Each rotor of a toy quadcopter needs a foot that also covers its gears from fluff; 200,000 a year. Origin on the propeller shaft, u outboard, z up from the ground.

The frame's pod ends at z = 21: radius 10.2 about the shaft, joined to radius 8.4 about u = -8. Lugs reach down to z = 19.4, with outer faces at radii 9.1 and 7.3 about those centres. Two bosses with 1.1 mm pilots end at z = 18, at u = -7.4, 5.9 either side. Arm webs, 8.8 mm across, enter inboard of u = -12 down to z = 19.

Inside turn a 14.6 mm gear, z = 16.2 to 18.4, with a hub down to 14.6, and at u = -8.8 a pinion down to 15.8 on a motor shaft ending at 14.5. The propeller shaft, 1.5 mm, ends at 14.1. Fitting a propeller pushes it down with 40 N.

Landing puts 12.5 N on the foot. Owners should be able to replace it.

Foot and gear cover are one ABS moulding, held by two screws from below, so a broken foot is a quick swap.

The cup has 1 mm walls and follows the pod's outline. It fits round the lugs with 0.1 mm play, so they locate it. The floor drops in a cone under the gear's hub and in a small blister under the motor shaft. A notch lets the arm's webs in.

A 2 mm pad stands 0.15 mm below the propeller shaft. It is clear in flight and takes the 40 N when a propeller goes on. The owner should hold the cup meanwhile: on a table, most of that push would go through the leg and could break it.

One curved leg, 2.4 mm wide at the foot, ends in a flat sole from u = 17.8 to 21. That is well outboard of the shaft, for a wide stance. Where the leg leaves the cup it is about 4.3 mm deep, so 12.5 N x 10 mm / 8 mm³ gives about 16 MPa. ABS yields at about 40 MPa, so a landing shared by all four feet does no harm. A landing on this foot alone puts four times the load on it, 50 N and about 62 MPa, and could break it.

The model, in FreeCAD:

```python
"""Claw."""

import math

import FreeCAD as App
import Part
from FreeCAD import Vector

SEAM = 21
WALL, DRAFT, BOSS_DRAFT = 1, 1, 0.6
CLEAR_D = 1.6
BOSS_D = 3.2
CUP_PLAY = 0.1
MODULE = 0.4
PINION_TEETH = 9
GEAR_TEETH = 35
MOTOR_U = -MODULE * (PINION_TEETH + GEAR_TEETH) / 2
ANVIL_D, ANVIL_GAP = 2, 0.15  # a pad in the claw backs the shaft while a propeller is pushed on
SHAFT_Z = 14.1
BOWL_R = 10.2
BOWL_TAIL_R = 8.4
BOWL_TAIL_U = -8
CLAW_KNEE_Z, CLAW_FLOOR_Z, CLAW_TAPER = 17.5, 14.1, 2.3
CLAW_SCREWS, CLAW_BOSS_Z, BLISTER_D = [(-7.4, 5.9), (-7.4, -5.9)], 18, 4
SHOULDER_U = 10.6
SHOULDER_W = 6
HEEL_U, HEEL_R, HEEL_Z = 2, (6, 3), 10.6
LEG_W, LEG_DRAFT = 2.4, 0.75
LEG_BACK = [(10.7, SEAM), (11.3, 10), (17.4, 6.4), (21.5, 0.8)]  # straight, then an arc
LEG_SOLE = [(21, 0), (17.8, 0), (14, 4.2), (9, 6.2), (4.6, 7.9), (2, 11)]  # flat, then two arcs
WEB_V = (3.4, 4.4)
WEB_ENDS = (-12, 13.6)
WEB_Z = 19


def lean(height, angle=DRAFT):
    return abs(height) * math.tan(math.radians(angle))


def polar(radius, angle):
    return radius * math.cos(math.radians(angle)), radius * math.sin(math.radians(angle))


def oblong(x0, x1, y0, y1, z):
    corners = [(x0, y0), (x1, y0), (x1, y1), (x0, y1), (x0, y0)]
    return Part.makePolygon([Vector(x, y, z) for x, y in corners])


def egg(radius, tail_radius, tail_u, z):
    """A circle about the propeller shaft and another inboard of it, joined by tangents."""
    normal = math.degrees(math.acos((radius - tail_radius) / tail_u))
    (a, b), (c, d) = polar(radius, normal), polar(tail_radius, normal)
    p1, p2 = Vector(a, -b, z), Vector(a, b, z)
    p3, p4 = Vector(tail_u + c, d, z), Vector(tail_u + c, -d, z)
    return Part.Wire([
        Part.Arc(p1, Vector(radius, 0, z), p2).toShape(),
        Part.LineSegment(p2, p3).toShape(),
        Part.Arc(p3, Vector(tail_u - tail_radius, 0, z), p4).toShape(),
        Part.LineSegment(p4, p1).toShape(),
    ])


def block(x0, x1, y0, y1, z0, z1, draft=DRAFT):
    """The plan at z0, drawn to z1 with draft."""
    by = lean(z1 - z0, draft)
    return Part.makeLoft([oblong(x0, x1, y0, y1, z0), oblong(x0 + by, x1 - by, y0 + by, y1 - by, z1)], True, True)


def post(d, root, tip, at=(0, 0), draft=BOSS_DRAFT):
    """A round boss or core pin, d across at its tip."""
    r_root, r_tip = d / 2 + lean(tip - root, draft), d / 2
    if tip > root:
        return Part.makeCone(r_root, r_tip, tip - root, Vector(at[0], at[1], root))
    return Part.makeCone(r_tip, r_root, root - tip, Vector(at[0], at[1], tip))


def pin(d, z0, z1, at=(0, 0)):
    return Part.makeCylinder(d / 2, z1 - z0, Vector(at[0], at[1], z0))


def bowl(*rows):
    """The pod's outline, set in by the given amount at each height."""
    return Part.makeLoft([egg(BOWL_R - by, BOWL_TAIL_R - by, BOWL_TAIL_U, z) for z, by in rows], True, True)


def claw_cup(wall=0):
    """The gear cover's outside, or with a wall the room in it."""
    cover = bowl((SEAM, wall), (CLAW_KNEE_Z + 0.3 * wall, wall + 0.2), (CLAW_FLOOR_Z + wall, CLAW_TAPER + 0.6 * wall))
    heel = Part.makeCone(HEEL_R[1] - 0.5 * wall, HEEL_R[0] - 0.5 * wall, CLAW_FLOOR_Z - HEEL_Z,
                         Vector(HEEL_U, 0, HEEL_Z + wall))
    # Room for the end of the motor's shaft
    blister = post(BLISTER_D - 2 * wall, CLAW_FLOOR_Z + wall, CLAW_FLOOR_Z - WALL + wall, (MOTOR_U, 0), 15)
    return cover.fuse(heel).fuse(blister).removeSplitter()


def web_notch():
    """Where the arm's webs pass through the claw's tail"""
    half = WEB_V[1] + CUP_PLAY
    return block(BOWL_TAIL_U - BOWL_TAIL_R - 1, WEB_ENDS[0], -half, half, WEB_Z - 0.2, SEAM, -DRAFT)


def make_leg():
    back = [Vector(x, -LEG_W, z) for x, z in LEG_BACK]
    sole = [Vector(x, -LEG_W, z) for x, z in LEG_SOLE]
    top = [Vector(HEEL_U, -LEG_W, CLAW_KNEE_Z), Vector(BOWL_R - 0.6, -LEG_W, SEAM)]
    edges = Part.makePolygon([sole[-1], *top, *back[:2]]).Edges
    edges.append(Part.Arc(*back[1:]).toShape())
    edges += Part.makePolygon([back[-1], *sole[:2]]).Edges
    edges.append(Part.Arc(*sole[1:4]).toShape())
    edges.append(Part.Arc(*sole[3:]).toShape())
    leg = Part.Face(Part.Wire(edges)).extrude(Vector(0, 2 * LEG_W, 0))
    return leg.common(block(0, 25, -LEG_W / 2, LEG_W / 2, 0, SEAM, -LEG_DRAFT))


def make_claw():
    claw = claw_cup().fuse(make_leg()).removeSplitter()
    shoulder = block(BOWL_R - 3, SHOULDER_U, -SHOULDER_W / 2, SHOULDER_W / 2, SEAM, CLAW_KNEE_Z, 3)
    claw = claw.fuse(shoulder).removeSplitter()
    claw = claw.cut(claw_cup(WALL)).cut(web_notch())
    mid_wall = claw_cup(WALL / 2)
    anvil = post(ANVIL_D, HEEL_Z + WALL / 2, SHAFT_Z - ANVIL_GAP).common(mid_wall)
    claw = claw.fuse(anvil).removeSplitter()
    for u, v in CLAW_SCREWS:
        boss = post(BOSS_D + 0.2, CLAW_FLOOR_Z + 0.9, CLAW_BOSS_Z, (u, v))
        # The cone's seam is turned into the wall, where it splits no visible face
        boss.rotate(Vector(u, v, 0), Vector(0, 0, 1), math.copysign(45, v))
        claw = claw.fuse(boss).removeSplitter()
        claw = claw.fuse(post(BOSS_D + 0.2, CLAW_FLOOR_Z + 0.9, CLAW_FLOOR_Z, (u, v))).removeSplitter()
        rib = block(u - 1.4, u + 1.4, *sorted((v, v + math.copysign(3, v))), CLAW_FLOOR_Z + 0.5, CLAW_BOSS_Z)
        claw = claw.fuse(rib.common(mid_wall)).removeSplitter()
        claw = claw.cut(pin(CLEAR_D, CLAW_FLOOR_Z, CLAW_BOSS_Z, (u, v)))
    return claw.removeSplitter()


result = make_claw()
Part.show(result)
```
